This small holder joins a laser welding torch to the side of a 30 mm square bar on a robot. Let x run along the bar from the first of its two screw holes, and y across it from its centreline. The bar's M6 screws come through its wall at x = 0 and 28, y = 0, and stand out 7 mm. The torch, 0.75 kg, lies on the opposite side with its flat flank against the holder; that flank has two M6 threads at x = 4 and 52, y = 22, 12 mm deep. The flank must lie 8 mm off the bar. A hose may tug at the torch with 50 N. Welding fume and spatter surround it, and 400 are wanted each year.

The torch's flank is parallel to the bar, so a flat plate of the given 8 mm is the whole answer. It is laser-cut from S235, tapped and plated.

The two M6 threads for the bar go right through. They give the 7 mm of protruding screw full engagement, more than one diameter. The torch is held the other way round: its screws pass 6.6 mm holes from the bar's side and enter its own threads.

Those heads are 10 mm across and sit beside the bar. With the rows 22 mm apart and the bar's edge at 15 mm, 2 mm stay free between head and bar.

The outline is 88 x 54 mm with 2 mm corners. It leaves 18 mm from the outermost hole centres to each end, and it supports the bar across its full width.

The part in CadQuery (millimetres):

```python
"""Torch plate.

The origin is the middle of the face that lies on the bar, and z runs toward the torch.
x and y run as in the brief, whose zero, the bar's first screw hole, is at (-26, -6) here.
"""

import cadquery as cq

FLANGE_OUT = 230
CLEARANCE = {3: 3.4, 4: 4.5, 5: 5.5, 6: 6.6, 8: 9, 10: 11, 12: 13.5, 16: 17.5}
ADAPTER_T = 16
STRIP = (196, 40, 8)
BAR_SCREWS = (246, 274)
TORCH_PLATE, TORCH_PLATE_AT, TORCH_SCREWS = (88, 54, 8), (526, -6), (-22, 26)
TORCH_AT = (492, 39, -24)

BAR_FOOT = FLANGE_OUT + ADAPTER_T + STRIP[2]
TORCH_POINTS = [(x, TORCH_PLATE_AT[1] - TORCH_AT[2] - 2) for x in TORCH_SCREWS]
BAR_POINTS = [(BAR_FOOT + z - TORCH_PLATE_AT[0], TORCH_PLATE_AT[1]) for z in BAR_SCREWS]

result = (
    cq.Workplane("XY")
    .box(*TORCH_PLATE, centered=(True, True, False))
    .edges("|Z")
    .fillet(2)
    .faces(">Z")
    .workplane(origin=(0, 0, 0))
    .pushPoints(TORCH_POINTS)
    .hole(CLEARANCE[6])
    .faces(">Z")
    .workplane(origin=(0, 0, 0))
    .pushPoints(BAR_POINTS)
    .hole(6)
)
```
